Each rotor of a light camera drone needs a barrier that keeps its blades off walls.

Datum: the rotor axis, with x pointing outward along the arm, and the plane of three seats on the arm's end.

- Seats: one at (12, 0), 4.4 mm across, with a 1.35 mm hole; two at (4, 8.8) and (4, -8.8), 4.2 mm across, with 2.1 mm holes 6 mm deep.
- The blades sweep a radius of 78 mm and come no lower than 16 mm above the seats.
- A column 7.3 mm across stands on the axis.
- Flat walls may come from any direction within 45 degrees of x, and push with 1 N.
- Stay within 105 mm of the axis, measured square to the aircraft's sides (45 degrees to x).
- Light, and springy in knocks. Owners may remove it with a screwdriver.
- Yearly need: 400,000.

The job is to meet a wall before the blades do, with little mass. I use an open frame of round bars, moulded in polypropylene, which bends and comes back.

The rim is a 3.6 mm bar on an 82 mm radius, so its outside stands 5.8 mm beyond the blade tips. It covers 43 degrees each side of x, and its ends curl inward so that they do not snag. Three 2.8 mm spokes carry it. The outer two, at 34.5 degrees, lie close to where a wall in front or beside the aircraft touches.

The spokes run level and then rise 9.6 mm to the rim, which stays below the blades. A wall beside the aircraft touches the rim about 12 mm to the side of an outer spoke's end. A push of 1 N there bends the spoke with up to 12 N mm, about 6 MPa.

Two 2 mm pins and one screw fix it; a curved band joins the three roots. The mould parts along the middle of the bars, without slides.

The part in build123d (millimetres):

```python
"""Guard. The rotor axis is z, and the plane of the seats lies at z = 8.4."""

import math
from build123d import *

CLEAR = 2
GUARD_R, GUARD_Z, GUARD_ROD, GUARD_ARC = 82, 20, 3.6, 43
SPOKE_D, SPOKE_ANGLE, SPOKE_Z, SPOKE_BEND_R = 2.8, 34.5, 10.4, 46
GUARD_SEAT_Z, GUARD_LUG_TOP, GUARD_BAND = 8.4, 12.4, 4
GUARD_SCREW_AT, GUARD_PINS, GUARD_PIN_D = (12, 0), [(4, 8.8), (4, -8.8)], 2


def lean(height, degrees=1):
    return abs(height) * math.tan(math.radians(degrees))


def polar(radius, degrees):
    return radius * math.cos(math.radians(degrees)), radius * math.sin(math.radians(degrees))


def pin(at, d, root, tip, draft=1):
    """A round boss or hole along z, d across at its tip and wider toward its root."""
    plane = Plane((*at, root), x_dir=(*polar(1, 20), 0), z_dir=(0, 0, tip - root))
    if draft:
        return Solid.make_cone(d / 2 + lean(tip - root, draft), d / 2, abs(tip - root), plane)
    return Solid.make_cylinder(d / 2, abs(tip - root), plane)


def hole(at, d, mouth, floor):
    return pin(at, d, mouth, floor, 0)


def turned(profile, start=20):
    """A body of revolution about z from (radius, z) points."""
    return Solid.revolve(Face(Wire.make_polygon([(*polar(r, start), z) for r, z in profile])), 360, Axis.Z)


def spoke_path(root, angle):
    """Level from its lug, then bending up to the rim."""
    start, end = Vector(*root, SPOKE_Z), Vector(*polar(GUARD_R, angle), GUARD_Z)
    way = Vector(end.X - start.X, end.Y - start.Y).normalized()
    along = start.X * way.X + start.Y * way.Y
    bend = start + way * (math.sqrt(along**2 + SPOKE_BEND_R**2 - root[0] ** 2 - root[1] ** 2) - along)
    return Wire([Edge.make_line(start, bend), Edge.make_tangent_arc(bend, way, end)])


def round_bar(path, d):
    section = Face(Wire.make_circle(d / 2, Plane(path @ 0, x_dir=(0, 0, 1), z_dir=path % 0)))
    return Solid.sweep(section, path)


roots = [(GUARD_SCREW_AT, 0), (GUARD_PINS[0], SPOKE_ANGLE), (GUARD_PINS[1], -SPOKE_ANGLE)]
with BuildPart() as guard:
    with BuildLine(Plane.XY.offset(GUARD_Z)) as rim:
        arc = CenterArc((0, 0), GUARD_R, -GUARD_ARC, 2 * GUARD_ARC)
        JernArc(arc @ 1, arc % 1, 7, 40)
        JernArc(arc @ 0, -(arc % 0), 7, -40)
    add(round_bar(rim.wire(), GUARD_ROD))
    fillet(guard.faces().filter_by(GeomType.PLANE).edges(), 1.4)
    add([round_bar(spoke_path(root, angle), SPOKE_D) for root, angle in roots])
    with BuildSketch(Plane.XY.offset(GUARD_SEAT_Z)):
        with BuildLine():
            band = ThreePointArc(GUARD_PINS[0], GUARD_SCREW_AT, GUARD_PINS[1])
        SlotArc(band, GUARD_BAND, mode=Mode.ADD)
    extrude(amount=SPOKE_Z - GUARD_SEAT_Z + 0.5)
    add([Pos(*root) * turned([(0, GUARD_SEAT_Z), (2.2, GUARD_SEAT_Z), (2.25, SPOKE_Z), (2.2, GUARD_LUG_TOP - 0.4), (1.8, GUARD_LUG_TOP), (0, GUARD_LUG_TOP)], 180) for root, _ in roots])
    add([Pos(*at) * turned([(0, GUARD_SEAT_Z), (0, 4.4), (0.6, 4.4), (GUARD_PIN_D / 2 - 0.04, 4.9), (GUARD_PIN_D / 2, GUARD_SEAT_Z)]) for at in GUARD_PINS])
    add([pin(at, 1.6, GUARD_LUG_TOP, GUARD_LUG_TOP - 1.6, 2) for at in GUARD_PINS], mode=Mode.SUBTRACT)
    add(hole(GUARD_SCREW_AT, CLEAR, GUARD_SEAT_Z - 1, GUARD_LUG_TOP + 1), mode=Mode.SUBTRACT)

result = guard.part
```
